- One of a pair on the ends of a lift's shaft; each pushes a rod with up to 4.2 kN, to raise a load through 60 mm.
- Shaft: 29.98 mm, with an 8 x 7 mm key 18 mm long that stands 3 mm proud.
- Rod pin: a bought shoulder screw, 16 mm with an M12 thread 18 mm long. It must seat squarely on the outer face.
- Along the shaft there are 19.2 mm between the bearing's spacer and the rod's bush.
- A flat proximity switch stands 2 mm from the inner face, 46 mm from the shaft's axis and 14 mm deep radially. It must see the crank only near the end of a stroke.
- The crank may not creep along the shaft. Dry, indoors; 600 a year.

A 60 mm stroke in half a turn means a throw of 30 mm. That puts the pin's thread close to the shaft: between the 30 mm bore and the 12 mm thread 9 mm of steel remain.

I mill the crank from C45, 19.05 mm thick, so it holds the pin's whole thread. The hub has a radius of 30 mm and the nose one of 20 mm, joined by straight flanks. The nose so reaches 50 mm from the axis and covers the switch at 46 mm, while the rest of the hub stays clear of it.

The keyway is broached on the side away from the pin, where it takes nothing from the narrow wall. With 4.2 kN at 30 mm the key bears with about 160 MPa. An M8 set screw above it presses on the key and stops the crank from creeping.

Both faces are alike, so one piece serves either end. The crank is blackened.

CAD program (FreeCAD, mm):

```python
"""Crank."""

import math
import FreeCAD as App
import Part
from FreeCAD import Vector

CRANK_T = 19.05
LEAD = 0.5
THROW = 30
CRANK_BORE = 30
CRANK_HUB = 30
CRANK_NOSE = 20


def turned(profile):
    """A body of revolution about z, from (radius, z) corners."""
    points = [Vector(0, r, z) for r, z in profile]
    face = Part.Face(Part.makePolygon(points + points[:1]))
    return face.revolve(Vector(0, 0, 0), Vector(0, 0, 1), 360)


KEYS = {10: (3, 3, 1.8, 1.4), 16: (5, 5, 3, 2.3), 19: (6, 6, 3.5, 2.8), 25: (8, 7, 4, 3.3), 30: (8, 7, 4, 3.3), 32: (10, 8, 5, 3.3)}  # DIN 6885: width, height, depth in shaft and hub


def keyway(d):
    """The keyway of a hub's bore, toward +y."""
    width = KEYS[d][0] + 0.02
    return Part.makeBox(width, d / 2 + KEYS[d][3], CRANK_T, Vector(-width / 2, 0, -CRANK_T / 2))


def crank_outline():
    lean = math.acos((CRANK_HUB - CRANK_NOSE) / THROW)
    flank = [(r * math.sin(lean), y - r * math.cos(lean)) for y, r in ((0, CRANK_HUB), (-THROW, CRANK_NOSE))]
    right_hub, right_nose = [Vector(x, y, 0) for x, y in flank]
    left_hub, left_nose = [Vector(-x, y, 0) for x, y in flank]
    return Part.Face(Part.Wire([
        Part.Arc(right_hub, Vector(0, CRANK_HUB, 0), left_hub).toShape(),
        Part.LineSegment(left_hub, left_nose).toShape(),
        Part.Arc(left_nose, Vector(0, -THROW - CRANK_NOSE, 0), right_nose).toShape(),
        Part.LineSegment(right_nose, right_hub).toShape(),
    ]))


half = CRANK_T / 2
r = CRANK_BORE / 2

outline = crank_outline()
outline.translate(Vector(0, 0, -half))
part = outline.extrude(Vector(0, 0, CRANK_T))
part = part.cut(turned([(0, -half), (r + LEAD, -half), (r, LEAD - half), (r, half - LEAD), (r + LEAD, half), (0, half)]))
part = part.cut(keyway(CRANK_BORE))
part = part.cut(Part.makeCylinder(6, CRANK_T, Vector(0, -THROW, -half)))
part = part.cut(Part.makeCylinder(4, CRANK_HUB, Vector(0, r, 0), Vector(0, 1, 0)))  # set screw, on the key

result = part.removeSplitter()
Part.show(result)
```
